Design the large gear of the last stage in an oil-filled gear motor, which turns the hollow output shaft at about 94 rpm and must survive a 100 Nm jam. Its pinion has 16 right-hand helical teeth of normal module 1.25, helix 20.36 degrees, profile shift +0.3 and face 22 mm, at 58 mm centres; the wheel sits on a 42.04 mm shaft seat with a 12 x 8 x 32 key standing 3 mm proud, between a 48 mm shoulder and a 48 mm spacer that starts 34 mm from it, and the pinion's mid-plane lies 17 mm from that shoulder. The case leaves a radius of 49.8 mm round the shaft, and we make 20,000 drives a year with one wheel each.

Centres, module and helix fix the tooth count: 2 x 58 x cos 20.36° / 1.25 = 87 teeth, less the pinion's 16, leaves 71. They are left-hand, with a shift of -0.3 to keep the centres. The tip circle is 96.4 mm, 1.6 mm inside the case.

A jam puts 100 / 0.0473 = 2.1 kN on the teeth. Over a 20 mm face, with a form factor of about 2.6, that is 220 MPa, a load for case-hardened 20MnCr5. The face is 2 mm narrower than the pinion's, so small axial errors don't shorten the contact.

The hub fills the 34 mm between shoulder and spacer. At 58 mm across it leaves 4 mm over the keyway's corners, and it lies far below the tooth roots, so the hob runs out freely. A lead-in at the shoulder end starts the press fit.

The blank is forged and turned; the keyway is broached and the teeth hobbed before hardening. Then the bore is ground.

CAD program (FreeCAD, mm):

```python
"""Output wheel, from the middle of its hub; the shaft's shoulder lies at z = +17."""

import FreeCAD as App
import Part
from FreeCAD import Vector
from math import acos, atan, cos, degrees, pi, radians, sin, tan

EDGE = 0.5  # chamfer on turned edges
PRESSURE_ANGLE, SHIFT, THINNING = 20, 0.3, 0.075  # two thinned teeth give 0.15 of backlash
MODULE, PINION_TEETH, WHEEL_TEETH = 1.25, 16, 71
CENTRES = 58
WHEEL_FACE = 20
HELIX = degrees(acos(MODULE * (PINION_TEETH + WHEEL_TEETH) / 2 / CENTRES))
WHEEL_TIP = MODULE * (WHEEL_TEETH / cos(radians(HELIX)) + 2 - 2 * SHIFT)
SHAFT_END = 59
WHEEL_BORE, HUB_D, HUB_L = 42, 58, 34
WHEEL_KEY = (12, 8, 32, 5, 3.3)


def keyed_bore(d, wide, deep):
    bore = Part.makeCylinder(d / 2, 2 * SHAFT_END, Vector(0, 0, -SHAFT_END))
    key = Part.makeBox(d / 2 + deep, wide, 2 * SHAFT_END, Vector(0, -wide / 2, -SHAFT_END))
    return bore.fuse(key)


def tooth_gap(teeth, module, shift, helix, thinning=THINNING):
    """The gap between two involute teeth, square to the axis, centred on +X."""
    normal, r = radians(PRESSURE_ANGLE), teeth * module / cos(radians(helix)) / 2
    base = r * cos(atan(tan(normal) / cos(radians(helix))))
    root, top = r - module * (1.25 - shift), r + module * (1.1 + shift)

    def flank(radius, side):
        pitch, here = acos(base / r), acos(min(base / radius, 1))
        half = (pi / 2 - 2 * shift * tan(normal)) / teeth + thinning / 2 / r + (tan(here) - here) - (tan(pitch) - pitch)
        return Vector(radius * cos(half), side * radius * sin(half), 0)

    start = root + 0.25 * module
    flanks = []
    for side in (1, -1):
        curve = Part.BSplineCurve()
        curve.interpolate([flank(start + (top - start) * k / 5, side) for k in range(6)])
        flanks.append(curve.toShape())
    bottom = Part.Arc(flank(start, 1), Vector(root, 0, 0), flank(start, -1)).toShape()
    outside = Vector(top + module / 2, 0, 0)
    lid = [Part.makeLine(flank(top, 1), outside), Part.makeLine(outside, flank(top, -1))]
    return Part.Face(Part.Wire([flanks[0], *lid, flanks[1], bottom]))


def helical_teeth(teeth, shift, tip, face, hand):
    """A toothed cylinder about z = 0, where a gap lies on +X."""
    twist = hand * degrees(2 * face * sin(radians(HELIX)) / (teeth * MODULE))
    gap = tooth_gap(teeth, MODULE, shift, HELIX)
    gaps = [gap.rotated(Vector(), Vector(0, 0, 1), 360 * k / teeth) for k in range(teeth)]
    section = Part.Face(Part.Wire(Part.makeCircle(tip / 2))).cut(gaps).Faces[0]
    section.rotate(Vector(), Vector(0, 0, 1), -twist / 2)
    section.translate(Vector(0, 0, -face / 2))

    spine = Part.Wire(Part.makeLine(Vector(0, 0, -face / 2), Vector(0, 0, face / 2)))
    guide = Part.makeHelix(360 / abs(twist) * face, face, tip / 2, 0, twist < 0)
    guide.translate(Vector(0, 0, -face / 2))
    sweep = Part.BRepOffsetAPI.MakePipeShell(spine)
    sweep.setAuxiliarySpine(Part.Wire(guide.Edges), True, 0)
    sweep.add(section.OuterWire)
    sweep.build()
    sweep.makeSolid()
    return sweep.shape()


teeth = helical_teeth(WHEEL_TEETH, -SHIFT, WHEEL_TIP, WHEEL_FACE, -1)
hub = Part.makeCylinder(HUB_D / 2, HUB_L, Vector(0, 0, -HUB_L / 2))
hub = hub.makeChamfer(EDGE, [e for e in hub.Edges if isinstance(e.Curve, Part.Circle)])
wheel = hub.fuse(teeth).removeSplitter()
wheel = wheel.cut(keyed_bore(WHEEL_BORE, WHEEL_KEY[0], WHEEL_KEY[4]))
lead_in = Part.makeCone(WHEEL_BORE / 2 + EDGE - 1, WHEEL_BORE / 2 + EDGE, 1, Vector(0, 0, HUB_L / 2 - 1))
wheel = wheel.cut(lead_in)

result = wheel
Part.show(result)
```
